Requirements for a service cover on a robot's rotating turret. It closes the hole through which a fitter reaches the screws and cables of the main joint. The upper arm swings just above it.
- Opening: 74 mm across, round.
- Seat: flat, 94 mm across, concentric with the opening, sunk 6 mm below the flat middle of the floor, which slopes away to the front and rear.
- Four M3 threads in the seat on an 83 mm circle, at 45°, 135°, 225° and 315°. Their screw heads are 3 mm high.
- A flat rubber seal, 0.8 mm thick when squeezed, lies between seat and cover.
- Nothing, screw heads included, may stand above the level of that flat middle.
- Keeps out cardboard dust; carries no load beyond a dropped tool.
- 200 a year.

The height decides the thickness. Of the 6 mm recess, the seal takes 0.8 and the screw heads 3, which leaves 2.2 for the cover. I take 2 mm sheet, and the heads end 0.2 mm below the floor. Countersunk screws would gain room but wedge the cover off centre.

A plain disc is enough, laser-cut from 5052-H32, which does not rust where the paint is scratched. Its diameter is 92 mm, 1 mm clear of the recess wall all round, so it drops in and can be prised out again.

It overlaps the opening by 9 mm. The screw circle runs along the middle of that band, and 3.4 mm holes leave 2.8 mm of metal on either side. The holes are evenly spaced, so the lid fits in any of four positions and either way up.

CAD program (CadQuery, mm):

```python
"""Turret lid."""

import cadquery as cq

M3_CLEAR = 3.4
LID_T = 2
LID_D = 92
LID_RING_PCD = 83
LID_RING_COUNT = 4
LID_RING_START = 45


def make_turret_lid():
    return (
        cq.Workplane("XY")
        .circle(LID_D / 2)
        .polarArray(LID_RING_PCD / 2, LID_RING_START, 360, LID_RING_COUNT)
        .circle(M3_CLEAR / 2)
        .extrude(LID_T)
    )


result = make_turret_lid()
```
